The robot's weight rolls on small wheels whose polyurethane treads are moulded on. Design the body inside the tread. Positions are from the wheel's inner face, which runs 5 mm from the rail's web.

- Tread: 52 mm outside, 18 mm wide, at least 4 mm thick.
- Bearings: two 6000 (10 × 26 × 8 mm), side by side from 2 to 18 mm; their outer rings turn with the wheel.
- The axle's head, 14.5 mm across, lies inside the inner end and must not touch.
- A fixed support stands at 24 mm.
- One wheel carries a magnetic ring, 44 × 34 × 3 mm, beyond the tread. Its fixed read head, 8 mm across, stands at 22.5 mm, with its middle 19.5 mm from the axle's.
- Load: 110 N steady, 1 kN at worst; about 770 rpm.
- Needed: 240 a year, for damp air.

Bearing seat and rim must run true to each other, so I turn both in one chucking from 6061 aluminium. The rim is 42 mm across and 18 mm wide, which leaves a 5 mm tread.

The bore is 25.99 mm, a light press on the outer rings. A 2 mm lip at the inner end stops the bearings. Its 22 mm opening clears the axle's head by 3.75 mm all round. At the other end a circlip in a 27.2 mm groove holds them, so the wheel can't walk off its bearings.

Beyond the tread a 34 mm boss continues to 21.5 mm. It gives the groove 3.4 mm of wall, seats the magnetic ring, and stays 2.5 mm from the fixed support and 1 mm from the read head, which overlaps the boss's edge. All hubs have this boss, so any of them can take the ring.

I leave the aluminium unanodised and prime it, so that the polyurethane bonds to it.

CAD program (build123d, mm):

```python
"""Load wheel hub."""

import math
from build123d import *

WHEEL_W = 18
HUB_D = 42
HUB_BOSS_D = 34
HUB_L = 21.5
HUB_LIP = 2
AXLE_OD = 26
AXLE_B = 8
CLIP_GROOVE_D = 27.2
CLIP_GROOVE_W = 1.3
AXLE_SEAT, HUB_BORE = HUB_LIP + 2 * AXLE_B, AXLE_OD - 0.01  # the bore is M7


def blend(before, corner, after, radius):
    """Start, middle and end of the arc that rounds a corner."""
    u, v = (before - corner).normalized(), (after - corner).normalized()
    half = math.radians(u.get_angle(v)) / 2
    run = radius / math.tan(half)
    return corner + u * run, corner + (u + v).normalized() * (radius / math.sin(half) - radius), corner + v * run


def outline(corners, plane=Plane.XY):
    """A face within corners (u, v) or (u, v, radius)."""
    points = [Vector(c[0], c[1]) for c in corners]
    arcs = [blend(points[k - 1], p, points[(k + 1) % len(points)], c[2]) if len(c) > 2 and c[2] else (p, p, p)
            for k, (p, c) in enumerate(zip(points, corners))]
    edges = []
    for arc, following in zip(arcs, arcs[1:] + arcs[:1]):
        if arc[0] != arc[2]:
            edges.append(Edge.make_three_point_arc(*arc))
        edges.append(Edge.make_line(arc[2], following[0]))
    return plane * Face(Wire(edges))


def bore_section(hole):
    """Half section of a hole, from its mouth at z = 0 inward."""
    r, depth = hole["d"] / 2, hole["depth"]
    points = [(r, 0), (r, depth)]
    if "tap" in hole:
        major = hole["tap"] / 2
        points = [(major, 0), (major, hole["tap_depth"])] + ([] if hole["through"] else [(r, hole["tap_depth"]), (r, depth)])
    if "countersink" in hole:
        points = [(hole["countersink"] / 2, 0), (r, hole["countersink"] / 2 - r), (r, depth)]
    return [(0, 0), *points, (0, depth + (0 if hole["through"] else 0.6 * r))]


def cut_holes(holes):
    """Cuts a list of holes into the part that is being built."""
    tools = [Plane(h["at"], z_dir=h["along"]) * Solid.revolve(outline(bore_section(h), Plane.XZ), 360, Axis.Z) for h in holes]
    add(tools, mode=Mode.SUBTRACT)


LEAD_IN = 0.5
LOAD_HUB_PROFILE = [(11, 0), (HUB_D / 2, 0), (HUB_D / 2, WHEEL_W), (HUB_BOSS_D / 2, WHEEL_W), (HUB_BOSS_D / 2, HUB_L - LEAD_IN), (HUB_BOSS_D / 2 - LEAD_IN, HUB_L),
                    (HUB_BORE / 2 + LEAD_IN, HUB_L), (HUB_BORE / 2, HUB_L - LEAD_IN), (HUB_BORE / 2, AXLE_SEAT + CLIP_GROOVE_W),
                    (CLIP_GROOVE_D / 2, AXLE_SEAT + CLIP_GROOVE_W),
                    (CLIP_GROOVE_D / 2, AXLE_SEAT), (HUB_BORE / 2, AXLE_SEAT), (HUB_BORE / 2, HUB_LIP), (11, HUB_LIP)]
profile = LOAD_HUB_PROFILE
holes = ()

with BuildPart() as part:
    revolve(outline(profile, Plane.XZ), Axis.Z)
    if holes:
        cut_holes(holes)

result = part.part
```
